We need the red lens over the left tail lamp of a toy car. It sits on the car's flat, nearly upright tail panel, a 2 mm plastic wall. Take the centre of the lamp's hole as datum. The lamp is 3 mm across and its dome stands 2.1 mm out of the panel. A 2.5 mm hole for locating the lens lies 9 mm straight below. The panel ends 8 mm above the datum (7.5 mm at its outer corner), 20 mm below it and 9 mm toward the car's left side. The lens may reach 12 mm to either side, 12 mm above and 24 mm below the datum, and may stand out 15 mm. It should look like a cut gem and glow over its whole face. It sits at a rear corner, so it takes knocks when the car is dropped from 850 mm. 60,000 a year.

The lens must pass light and take knocks, so it is moulded in transparent red polycarbonate. Red polystyrene passes light too, but is too brittle for this corner: it breaks at about 2% stretch, and a drop can leave sharp pieces. Polycarbonate stretches many times as far, with the same 1.4 mm wall. It has to be dried before moulding, and bonded with a solvent-free adhesive, since solvents can craze it. Four flat facets give the cut look. Two of them meet in an upright ridge in line with the lamp, about 10 mm out from the panel, and a third slopes back to the panel underneath. All lean toward the front of the lens, so it leaves the mould straight off its open back.

The inside follows the facets at 1.4 mm, which keeps the wall even and leaves several millimetres of air between dome and ridge for the light to spread.

A 2.4 mm peg runs from the ridge's inside to 1.7 mm into the panel's hole, so it doesn't come through the 2 mm wall. Its other end is drawn too long: the edge comes 0.25 mm out through the facet on the side of the car's middle. Before the lens is made, the peg must be trimmed flush with the outside of that facet. The open edge is bonded to the panel all round. For that the top facet lies level with the panel's top edge, 8 mm above the datum. The underside of the top wall is then at 6.6 mm, so the wall meets the panel over its whole 1.4 mm, and over 0.9 mm at the outer corner. With the facet 2 mm higher, the underside would lie at 8.6 mm and miss the panel, and a slit of 0.6 mm, growing to 1 mm toward the outer corner, would stay open. One round peg doesn't stop the lens turning, so it has to be squared up while the bond sets.

The model, in OpenSCAD, with the peg not yet trimmed:

```openscad
// Tail lens left, of transparent red polycarbonate, in the car's coordinates: X forward, Y left, Z up, from the floor under the rear axle.
// The datum, the centre of the lamp's hole in the panel's outer face, lies at (-58, 57, 67).

$fn = 96;
eps = 0.01;

TAIL_FACE = [[-61, 0, 46], [-58, 66, 46], [-57.5, 66, 75]];
TAIL_LENS = [
    [[-58, 66, 75], [-68, 57, 74.8], [-57, 49, 75]],  // the top, level with the panel's edge so that its wall is bonded too
    [[-57.5, 66.5, 76], [-68, 57, 76], [-58, 66.5, 46]],
    [[-68, 57, 76], [-57, 48, 76], [-66.5, 57, 54]],
    [[-66.5, 57, 54], [-58, 66, 45.5], [-58, 49, 48]]
];
TAIL_PEG_AT = [57, 58];  // y, z
PEG_D = 2.4;
PEG_DRAFT = 0.5;
PEG_STEP = -60;  // x where the drafted root meets the straight pin

inside = [-60, 57, 65];
wall = 1.4;

// The radius of the peg's drafted root at x.
function root_r(x) = PEG_D / 2 + (-56 - x) * tan(PEG_DRAFT);

// The space behind the plane through three corners, on the side of a point inside.
module facet(corners, inside, inset = 0, size = 100) {
    a = corners[0];
    c = cross(corners[1] - a, corners[2] - a);
    normal = c / norm(c) * sign(c * (a - inside));
    translate(a - inset * normal)
        rotate([0, acos(normal.z), atan2(normal.y, normal.x)])
            translate([-size, -size, -size])
                cube([2 * size, 2 * size, size]);
}

// A block trimmed by the seat and the lens's facets.
module faceted(seat_offset = 0, inset = 0) {
    intersection() {
        facet(TAIL_FACE, [-100, 57, 60], -seat_offset);
        intersection_for(f = TAIL_LENS)
            facet(f, inside, inset);
    }
}

// A round peg along x, from x0 forward to x1.
module peg(x0, x1, r0, r1) {
    translate([x0, TAIL_PEG_AT[0], TAIL_PEG_AT[1]])
        rotate([0, 90, 0])
            cylinder(h = x1 - x0, r1 = r0, r2 = r1);
}

union() {
    difference() {
        faceted();
        faceted(seat_offset = 1, inset = wall);
    }
    peg(-65.6, PEG_STEP, root_r(-65.6), root_r(PEG_STEP));
    peg(PEG_STEP - eps, -56.5, PEG_D / 2, PEG_D / 2);
}
```
